- Holds a top roller of a stacker's fixed mast. It goes on after the moving mast has been lowered in, and must come off again for service.
- Datum: the bare inner face of a 15 mm steel ear, at the roller's axis. The ear reaches 30 mm above the axis and at least 45 mm to every other side.
- The ear has a 21 mm hole on the axis for an M20 x 35 screw from outside, and two reamed holes, 30 mm fore and aft of it, for 10 mm dowels. These are driven in from outside once the stub is in place, and then stand 9 mm out on the inside. An M6 thread in their outer end is for pulling them.
- The moving mast's channel stands 44 mm from the ear, and the roller's side wheel ends 0.15 mm short of it. Stub and roller go in between them from above.
- Roller: 45 mm bore, 22 mm of seat, its middle normally 27 mm from the ear. Behind it go shims, normally 2 mm thick, but from 0 to 4 mm as the welded mast needs.
- A 23 mm boss inside the roller reaches 9 mm back past the seat's end.
- The axle of the roller's side wheel must line up with the dowels.
- Load: 15.3 kN, fore and aft.
- 400 a year.

Since it must be removable, the stub can't be welded; the screw clamps it and the dowels carry the load. Each dowel shears with 15.3 kN / 2 / 78.5 mm² = 97 MPa. They also fix the angle of the side wheel.

It is turned from C45. An 80 mm collar, 10 mm thick, bears on the ear. With 4 mm of shims the load acts 29 mm out, so it tips the stub with 444 N m. About the collar's rim, 40 mm from the axis, this asks only 11 kN of the M20 screw. The collar stands 10 mm above the ear's top edge, which does no harm because the load acts fore and aft.

The seat is 45.016 mm in diameter for a light press fit, and ends 32 mm from the ear, where the roller's own seat ends when it needs no shims. A stub that suited only the normal 2 mm of shims would end at 34 mm, 2 mm too long for that roller. With 4 mm of shims, the stub still reaches 18 mm into the roller's seat. A recess, 25 mm wide and 10 mm deep, clears the roller's boss by at least 1 mm: without shims the boss reaches down to 23 mm from the ear, and the recess to 22 mm. Below it, 22 mm of M20 thread takes the screw's 20 mm. The dowel holes are 10.05 mm, so the dowels slip into the stub when they are driven through the ear. The stub could not slide over standing dowels, since the moving mast leaves it no room; for service, the dowels are pulled first.

The model, in CadQuery:

```python
"""Top stub. Dowelled and screwed to the bare face of an ear once the inner mast is in. Its roller is pressed on with the side roller's axle in line with the dowels."""

import cadquery as cq

HANDS = (1, -1)
BEARING_PRESS = 0.016


def mirrored(*points):
    return [(hand * x, y) for x, y in points for hand in HANDS]


STUB_D = 45
STUB_COLLAR = 10
STUB_SEAT = 22  # short enough for a roller without shims
STUB_RECESS = (25, 10)
TOP_COLLAR = 80
STUB_DOWELS = mirrored((30, 0))
DOWEL_SLIP = 10.05

stub = (
    cq.Workplane("XY")
    .circle(TOP_COLLAR / 2)
    .extrude(STUB_COLLAR)
    .faces(">Z")
    .workplane()
    .circle((STUB_D + BEARING_PRESS) / 2)
    .extrude(STUB_SEAT)
    .faces(">Z")
    .edges()
    .chamfer(1)
    .faces(">Z")
    .workplane()
    .cboreHole(20, *STUB_RECESS)
    .faces("<Z")
    .workplane()
    .pushPoints(STUB_DOWELS)
    .hole(DOWEL_SLIP)
)

result = stub
```
